Camera and scanning stage of a benchtop imager, about 5 kg, share one deck on four rubber mounts with M6 studs 15 mm long at (-112/141, -148/196), x back and y left from the housing's centre. M4 screws from below hold the lower slide (30.5/45.5, -19.5/75.5), focus column (-53, -124/-91), shaft bearing (-106, -124/-98) and lamp post (116, -91/-69); from above come M3 screws for a socket block (29/47, 126/135) and dial bracket (25, -120.5/-109.5), and an M4 earth screw (115, -150). A lens and its sled pass through at x -37 to 8, y -97 to -63, M4 screws for the upper slide go up at (1.5/76.5, 87.5/102.5), and cables pass at (92, 178), (85, -128) and, moving, (138, 128); the first one's plug has its axis 15 mm above the deck, and its ring, 18.6 mm across, is turned by hand at x 38, y 150 to 170; room is x -144 to 159, y ±230, less posts beyond x 136, y ±207.5; 100 a year.

One stiff plate keeps lens and stage in register. I mill it from 10 mm aluminium 6061-T6, 291 x 380 mm, and anodise it black. The film insulates, so the earth screw's thread and a spot of 12 mm round it on top are masked and stay bare. As a plain beam over the 344 mm between mounts, 50 N in the middle bends it 50 x 344³ / (48 x 69,000 x 24,250) = 0.025 mm. A 5 mm plate would bend eight times as much, and the bend would change as the stage travels.

The mounts' studs pass slots of 22 x 6.6 mm, with at least 2 mm to spare lengthways, so the loaded deck drops over them more easily. Round each slot the plate is recessed 4 mm. The stud then passes 6 mm of plate and a 5.2 mm nut; through the full 10 mm it would end inside the nut.

A window of 55 x 48 mm clears lens and sled. Two slots of 14 x 30 mm let the upper slide's screws and their key through. The moving cable has an oblong window with its upper edge rounded to 2 mm. A notch in the rear left corner clears the post by 3.5 mm.

The model, in build123d:

```python
"""Deck."""

from build123d import *

WHEEL_Y = -111
DECK_T = 10
DECK_X = (-135, 156)
DECK_Y = (-165, 215)
DECK_NOTCH = (126, 204)
DECK_R = 7
REBATE_W = 6
REBATE_DEEP = 3
DECK_OUTLINE = [(DECK_X[0], DECK_Y[0]), (DECK_X[1], DECK_Y[0]), (DECK_X[1], DECK_NOTCH[1]), DECK_NOTCH, (DECK_NOTCH[0], DECK_Y[1]), (DECK_X[0], DECK_Y[1])]
PILLARS = [(x, y) for x in (-112, 141) for y in (-148, 196)]
SLOT_L = 22
SLOT_IN = 6
RECESS_L = 50
RECESS_W = 15
RECESS_DEEP = 4
SLOTS, RECESSES = ([(x, y + (out if y > 0 else -out)) for x, y in PILLARS] for out in (-SLOT_IN, 4))
PLUG_WINDOW, OBLONG, OBLONG_R = (60, 170, 78, 55, 10), (138, 133, 24, 76, 12), 2  # x, y, length, width, radius
LENS_WINDOW, WIRE_WINDOW = (-15.5, -80, 55, 48, 8), (85, -128, 30, 36, 8)
TRAVEL = 120
OVERRUN = 3
TABLE_L = 44
BLOCK_X = (TRAVEL + TABLE_L) / 2
END_T = 12
MOTOR_BLOCK_T = 35
BED_X = (-BLOCK_X - END_T, BLOCK_X + MOTOR_BLOCK_T + 13)
CARRIAGE_H = 10
RISER_X = -10
RISER_Y = 36.5
RISER_W = 12
RISER_HOLES = (-7.5, 7.5)
BAR_W = 16
BAR_Y = RISER_Y + (BAR_W - RISER_W) / 2
JUNCTION_SCREWS = [(x, z) for x in (-9, 9) for z in (4, 13)]
LOWER_X = 38
LOWER_Y = 28
UPPER_X = -46
OPTIC_X = -9
OPTIC_Y = -80
PARK = OVERRUN - TRAVEL / 2
MOUNT_X = LOWER_X - RISER_Y - UPPER_X
BED_TAPS = [(x, y) for x in (-MOUNT_X, MOUNT_X, MOUNT_X + RISER_Y + BAR_Y) for y in RISER_HOLES]
CAMERA_W = 44
SLED_T = 6
SLED_X = OPTIC_X - CAMERA_W / 2 - SLED_T
COLUMN_X = SLED_X - CARRIAGE_H
COLUMN_T = 12
FRONT_BLOCK_X = -100
COLUMN_SCREWS, FRONT_BLOCK_SCREWS = (-13, 20), (-13, 13)
POT_X = 2
POT_OFF = 4
BRACKET_SCREWS = [(23, -5.5), (23, 5.5)]
STAND_X = 116
STAND_SCREWS = (-11, 11)
DECK_EARTH = (115, -150)
CLEAR = {3: 3.4, 4: 4.5, 5: 5.5, 6: 6.6}
FLIP = Rot(180, 0, 0)


def span(x, y, z):
    """A box between pairs of limits."""
    return Solid.make_box(x[1] - x[0], y[1] - y[0], z[1] - z[0], Plane((x[0], y[0], z[0])))


def at(z, points):
    return [Pos(x, y, z) for x, y, *_ in points]


def bore(d, depth):
    """A flat-bottomed hole along -z."""
    return Solid.make_cylinder(d / 2, depth, Plane(FLIP))


def cut(tool, places):
    """Takes the tool out of the part that is being built, at each place."""
    add([place * tool for place in places], mode=Mode.SUBTRACT)


def moved(origin, points):
    return [(origin[0] + x, origin[1] + y) for x, y in points]


def on_lower(points, x=0):
    """Places on the lower slide, or on its table at x, as places on the deck."""
    return [(LOWER_X + b, LOWER_Y - x - a) for a, b in points]


JUNCTION_TAPS = on_lower([(BED_X[0] - z, -x) for x, z in JUNCTION_SCREWS])
BRACKET_TAPS = moved((POT_X, WHEEL_Y - POT_OFF), BRACKET_SCREWS)
DECK_SCREWS = ([(COLUMN_X - COLUMN_T / 2, WHEEL_Y + y) for y in COLUMN_SCREWS] + [(FRONT_BLOCK_X - COLUMN_T / 2, WHEEL_Y + y) for y in FRONT_BLOCK_SCREWS]
               + [(STAND_X, OPTIC_Y + y) for y in STAND_SCREWS])
BED_SCREWS = on_lower(BED_TAPS[:4])
KEY_WINDOWS = [(x, y, 14, 30, 7) for x, y in on_lower([(RISER_X, -RISER_Y), (RISER_X, BAR_Y)], PARK)]  # for the screws of the upper slide
DECK_WINDOWS = [PLUG_WINDOW, OBLONG, LENS_WINDOW, WIRE_WINDOW, *KEY_WINDOWS]

with BuildPart() as deck:
    with BuildSketch() as outline:
        Polygon(*DECK_OUTLINE, align=None)
        fillet(outline.vertices().sort_by_distance((*DECK_NOTCH, 0))[:1] + outline.vertices().filter_by_position(Axis.Y, DECK_Y[0], 0), DECK_R)
        for x, y, length, width, r in DECK_WINDOWS:
            with Locations((x, y)):
                SlotOverall(width, length, rotation=90, mode=Mode.SUBTRACT) if 2 * r == length else RectangleRounded(length, width, r, mode=Mode.SUBTRACT)
        with Locations(SLOTS):
            SlotOverall(SLOT_L, CLEAR[6], rotation=90, mode=Mode.SUBTRACT)
    extrude(amount=-DECK_T)
    fillet(deck.faces().sort_by(Axis.Z)[-1].inner_wires().sort_by_distance((*OBLONG[:2], 0))[0].edges(), OBLONG_R)
    with BuildSketch(), Locations(RECESSES):  # each nut lies in a recessed slot, as wide as its socket
        SlotOverall(RECESS_L, RECESS_W, rotation=90)
    extrude(amount=-RECESS_DEEP, mode=Mode.SUBTRACT)
    add(span(DECK_X, (DECK_Y[1] - REBATE_W, DECK_Y[1]), (-REBATE_DEEP, 0)), mode=Mode.SUBTRACT)
    for d, places in ((4, [DECK_EARTH]), (3, BRACKET_TAPS + JUNCTION_TAPS), (CLEAR[4], DECK_SCREWS + BED_SCREWS)):
        cut(bore(d, DECK_T), at(0, places))

result = deck.part
```
